In a wafer spin dryer, one upright piece joins the bowl in front to the motor behind and ties both to the cradle. All places are from the rotor's axis. The bowl's hub, 170 mm across, takes eight M6 × 20 screws from behind on a 148 mm circle, 15° to either side of each quarter, in holes 12 mm deep. The motor has a 12 mm flange with four M8 × 22 screws on a 136 mm circle at 45°, and a seal flange of 96 mm diameter that reaches 7 mm forward of its face. The cradle's two cheeks are 4 mm thick, with inner faces 100 mm to each side; their slots, 20.3 mm long and cut to suit this piece's thickness, are centred level with the axis and 105 mm below it. An M5 earth screw goes in 115 mm below. An unbalanced rotor adds a moment of 28 N·m. 200 are needed a year.

The piece has to hold bowl and motor in line, so I make it one flat plate that both bolt against. It is 12 mm 304, laser-cut, then drilled and tapped. That thickness gives the M8 motor screws 10 mm of thread in the plate itself, with no nuts to reach, and lets the M6 screws pass through with 8 mm left for the hub.

A 97 mm hole clears the seal flange by 0.5 mm all round. The weakest section runs beside this hole, where about 98 mm of width is left: 28,000 / (98 × 12² / 6) = 12 MPa, far below the yield.

The plate is 200 mm wide and fits between the cheeks. Two tenons on each side, 20 mm wide and 4 mm long, fill the cheeks' slots and set its place before it is welded. It reaches from 135 mm below the axis to 92 mm above. The upper corners are cut off, as nothing is bolted there.

CAD program (build123d, mm):

```python
"""Motor mount."""

import math
from build123d import *

CLEAR = {3: 3.4, 4: 4.5, 5: 5.5, 6: 6.6, 8: 9}
HUB_CIRCLE = 148
HUB_ANGLES = [quarter + side * 15 for quarter in range(0, 360, 90) for side in (-1, 1)]
MOUNT_T, MOUNT_W, MOUNT_V, MOUNT_EARTH_AT = 12, 200, (-135, 92), (0, -115)
MOUNT_CUT = 52
MOUNT_CORNER = 10
MOUNT_TENON_W = 20
MOUNT_TENON_V = (0, -105)
CARTRIDGE_FLANGE = (96, 7)
MOTOR_CIRCLE = 136
CHEEK_T = 4


def on_circle(d, angles):
    return [(d / 2 * math.cos(math.radians(a)), d / 2 * math.sin(math.radians(a))) for a in angles]


DIAGONAL = (45, 135, 225, 315)


def outline(*points):
    """A closed outline; a third number is the radius of that corner."""
    with BuildSketch() as sketch:
        Polygon(*[p[:2] for p in points], align=None)
        for x, y, radius in (p for p in points if len(p) == 3):
            fillet(sketch.vertices().sort_by_distance((x, y, 0))[0], radius)
    return sketch.sketch


def symmetric(*side):
    """An outline of that side and its mirror image."""
    return outline(*side, *[(-x, *rest) for x, *rest in side[::-1]])


def holes(places, d):
    with Locations(*places):
        Hole(d / 2)


BELOW = (Align.CENTER, Align.CENTER, Align.MAX)

half, (low, high) = MOUNT_W / 2, MOUNT_V
side = [(half, low), (half, high - MOUNT_CUT, MOUNT_CORNER), (half - MOUNT_CUT, high, MOUNT_CORNER)]
with BuildPart() as part:
    extrude(symmetric(*side), -MOUNT_T)
    with Locations(*[(0, v) for v in MOUNT_TENON_V]):
        Box(MOUNT_W + 2 * CHEEK_T, MOUNT_TENON_W, MOUNT_T, align=BELOW)
    Hole(CARTRIDGE_FLANGE[0] / 2 + 0.5)
    holes(on_circle(HUB_CIRCLE, HUB_ANGLES), CLEAR[6])
    holes(on_circle(MOTOR_CIRCLE, DIAGONAL), 8)
    holes([MOUNT_EARTH_AT], 5)

result = part.part
```
